A roller for the swivel casters of a small indoor robot turns on a fixed 4 mm steel axle between two fork ears whose inner faces are 19 mm apart. The axle is 13.3 mm above the floor when the robot stands level, and the roller should then hang just under 1 mm clear, so that the driven tyres keep their load; above, the fork's crown leaves 18 mm from the axle's centre. The robot leans onto it with up to 5.2 N at 0.3 m/s, and the caster swivels under that load whenever the robot backs up. There is no lubrication, and production is 40,000 a year.

The height settles the diameter: 25 mm leaves 0.8 mm to the floor. I mould it in PP, which turns dry on steel. The bore's draft leaves the load to its middle at first: once 0.01 mm has worn off there, 2 mm of its length bears, at a mean pressure of 5.2/(4 × 2) = 0.65 MPa. That is still far below PP's yield of about 30 MPa, and it falls as the bore wears in.

The tread is 15 mm wide and crowned by 0.7 mm, so it touches near its middle and scrubs less as the caster swivels. A solid roller would sink as it cooled, so the tread is a ring on a 2.6 mm central web, with an 8 mm hub.

The hub is longer than the tread, 17.8 mm, and keeps the roller central with 0.6 mm to each ear. That gap also takes the stub of the gate, which sits on the hub's end. The mould parts at the crown, so the bore is 4.2 mm in the middle and opens slightly toward both ends.

CAD program (build123d, mm):

```python
"""Caster roller. A crowned tread on a web and a hub."""

import math
from build123d import *

PIN_DRAFT = 0.55
RUN = 0.2
CASTER_T = 0.8
FORK_W = 20.6
ROLLER_D = 25
ROLLER_W = 15
ROLLER_CROWN = 0.7
ROLLER_EDGE = 1.5
ROLLER_WALL = 2.6
ROLLER_HUB_D = 8
ROLLER_PLAY = 0.6  # between the hub and each ear, with room for the stub of the mould's gate
AXLE_D = 4


def tan(angle):
    return math.tan(math.radians(angle))


radius, side, web, hub = ROLLER_D / 2, ROLLER_W / 2, ROLLER_WALL / 2, FORK_W / 2 - CASTER_T - ROLLER_PLAY
inner, bore = radius - ROLLER_WALL - ROLLER_CROWN, (AXLE_D + RUN) / 2
half = [(radius - ROLLER_CROWN, side), (inner + 0.3, side), (inner, web),
        (ROLLER_HUB_D / 2 + 0.2, web), (ROLLER_HUB_D / 2, hub), (bore + hub * tan(PIN_DRAFT), hub)]
with BuildPart() as roller:
    with BuildSketch(Plane.XZ) as section:
        with BuildLine():
            Polyline(*half, (bore, 0), *[(r, -z) for r, z in half[::-1]])
            ThreePointArc((radius - ROLLER_CROWN, -side), (radius, 0), half[0])
        make_face()
        fillet(section.vertices().group_by(Axis.X)[-1], ROLLER_EDGE)
        fillet(section.vertices().filter_by(lambda v: abs(abs(v.Y) - web) < 0.01), 1)
    revolve(axis=Axis.Z)

result = roller.part
```
